Wanted: one half of a tee clamp that ties a cross brace to a landing leg of a spray drone. The datum is where the two tube axes meet; y runs along the leg and both axes lie in the plane z = 0.

- Leg: plain tube, 25.4 mm outside, which must not be drilled here.
- Brace: tube 19.05 mm outside, 1.2 mm wall, leaving toward +x and dipping 14.1° toward −y. It ends 18 mm from the datum and has a 4.5 mm hole along z, 33 mm from the datum.
- Other half: stops 0.5 mm short of z = 0 and has holes for 3.5 mm tapping screws at (19, 32), (19, −32), (−19, 0) and (45.6, 5). The screws reach 15.5 mm past z = 0. It also has a clearance hole for an M4 bolt, in line with the brace's hole.
- Load: 325 N pull along the brace on a hard landing.
- Four per machine, 2,000 a year; the same half serves front and rear legs, whose dips differ by 0.2° either way.

At 2,000 a year a mould pays, and glass-filled nylon is stiff enough to grip without scoring the leg. The half parts at its split face, so both tube seats draw straight out.

This half also stops 0.5 mm short of the axes' plane. The halves therefore stay 1 mm apart, and the screws squeeze the tubes instead of closing plastic on plastic. The shells round the tubes are 3 mm thick. Along the leg the clamp is 74 mm long, to hold the brace's angle.

The other half takes plain through holes, so this one carries the threads. Four posts, 7.8 mm across at the split, stand 16 mm above the axes' plane, and the screws form threads in their 2.9 mm holes.

I don't trust friction with the 325 N pull. A 10 mm post with a clearance hole lets an M4 bolt pass through the brace. The bolt bears on two 1.2 mm walls: 325 / (2 × 1.2 × 4) = 34 MPa.

CAD program (CadQuery, mm):

```python
"""Brace clamp A."""

import math
import cadquery as cq

GEAR_D = 25.4
GEAR_SPLAY = 14.5
GEAR_RAKE = {-1: 10, 1: 17}
BRACE_D = 19.05
CLAMP_T = 3
CLAMP_GAP = 1
CLAMP_FACE, CLAMP_POST, CLAMP_SCREW_POST, BRACE_BOLT = 3.5, 14, 16, 33
CLEAR = {3: 3.4, 4: 4.5, 5: 5.5, 6: 6.6, 8: 9}


def sin(degrees):
    return math.sin(math.radians(degrees))


def cos(degrees):
    return math.cos(math.radians(degrees))


def tan(degrees):
    return math.tan(math.radians(degrees))


def polar(radius, angle, centre=(0, 0)):
    return centre[0] + radius * cos(angle), centre[1] + radius * sin(angle)


def outline(corners, z=0):
    """A closed outline at height z through round corners (x, y, radius)."""
    points, spans = [cq.Vector(x, y) for x, y, _ in corners], []
    for k, here in enumerate(points):
        back, on = (points[k - 1] - here).normalized(), (points[(k + 1) % len(points)] - here).normalized()
        radius, half = corners[k][2], math.degrees(back.getAngle(on)) / 2
        run = radius / tan(half)
        span = (here + back * run, here + (back + on).normalized() * (radius / sin(half) - radius), here + on * run)
        spans.append([(p.x, p.y) for p in span])
    path = cq.Workplane("XY", origin=(0, 0, z)).moveTo(*spans[-1][2])
    for start, middle, end in spans:
        path = path.lineTo(*start).threePointArc(middle, end)
    return path.close()


def inset(corners, by, least=0.6):
    """The corners of an outline that lies so much further in; round ones keep the least radius."""
    points, out = [cq.Vector(x, y) for x, y, _ in corners], []
    hand = math.copysign(1, sum(a.cross(b).z for a, b in zip(points, points[1:] + points[:1])))
    for k, here in enumerate(points):
        a, b = (here - points[k - 1]).normalized(), (points[(k + 1) % len(points)] - here).normalized()
        moved = here + cq.Vector(0, 0, hand).cross(a + b) * (by / (1 + a.dot(b)))
        out.append((moved.x, moved.y, max(corners[k][2] - by * hand * math.copysign(1, a.cross(b).z), least)))
    return out


def post(d, z0, z1, at=(0, 0), draft=0.0):
    """A round of diameter d at z0 that narrows toward z1."""
    height = abs(z1 - z0)
    base, axis = cq.Vector(*at, z0), cq.Vector(0, 0, z1 - z0)
    if draft:
        solid = cq.Solid.makeCone(d / 2, d / 2 - height * tan(draft), height, base, axis)
    else:
        solid = cq.Solid.makeCylinder(d / 2, height, base, axis)
    return cq.Workplane(obj=solid)


LEG_RAKE = {end: math.degrees(math.atan(tan(rake) * cos(GEAR_SPLAY))) for end, rake in GEAR_RAKE.items()}  # the legs' fore-and-aft lean, measured in the plane that the splay tilts
BRACE_DIP = math.degrees(math.asin(sin(GEAR_SPLAY) * (cos(LEG_RAKE[1]) + cos(LEG_RAKE[-1])) / 2))  # how far the brace is off square to the leg


def along_brace(along, across, radius=0):
    return (*polar(across, 90 + BRACE_DIP, polar(along, BRACE_DIP)), radius)


CLAMP_SCREWS = [(19, 32), (19, -32), (-19, 0), along_brace(43, -16)[:2]]


def clamp_flange():
    """It follows the tubes, with a lug at each screw."""
    side, lug, end, brace = 16.5, 23.5, 37, 13.4
    corners = [(-side, -end, 1), (lug, -end, 4), (lug, -28, 3), (side, -23, 2), (side, -9.8, 2), along_brace(34, -brace, 2), along_brace(39, -20.5, 3), along_brace(48, -20.5, 4), along_brace(48, brace, 1),
               (side, 17.9, 2), (side, 23, 2), (lug, 28, 3), (lug, end, 4), (-side, end, 1), (-side, 9, 2), (-lug, 4, 3), (-lug, -4, 3), (-side, -9, 2)]
    return [(x, -y, r) for x, y, r in corners]


def clamp_envelope():
    z0, z1, draft = CLAMP_GAP / 2, 18, 3
    bottom = outline(clamp_flange(), z0).val()
    top = outline(inset(clamp_flange(), (z1 - z0) * tan(draft)), z1).val()
    return cq.Workplane(obj=cq.Solid.makeLoft([bottom, top], True))


def rounds(grow):
    brace_plane = cq.Plane(origin=(0, 0, 0), xDir=(0, 0, 1), normal=(*polar(1, -BRACE_DIP), 0))
    gear = cq.Workplane("XZ").circle(GEAR_D / 2 + grow).extrude(38, both=True)
    brace = cq.Workplane(brace_plane).circle(BRACE_D / 2 + grow).extrude(54)
    return gear.union(brace)


screws, bolt, gap = [(x, -y) for x, y in CLAMP_SCREWS], polar(BRACE_BOLT, -BRACE_DIP), CLAMP_GAP / 2

clamp = (
    rounds(CLAMP_T)
    .union(outline(clamp_flange()).extrude(CLAMP_FACE))
    .union(post(10, gap, CLAMP_POST, bolt, 2))
)
for at in screws:
    clamp = clamp.union(post(7.8, gap, CLAMP_SCREW_POST, at, 1))

clamp = (
    clamp.intersect(clamp_envelope())
    .cut(rounds(0))
    .cut(post(CLEAR[4] + 0.2, CLAMP_POST, gap, bolt, 1))
)
for at in screws:
    clamp = clamp.cut(post(2.9, gap, CLAMP_SCREW_POST, at, 0.6))

result = clamp
```
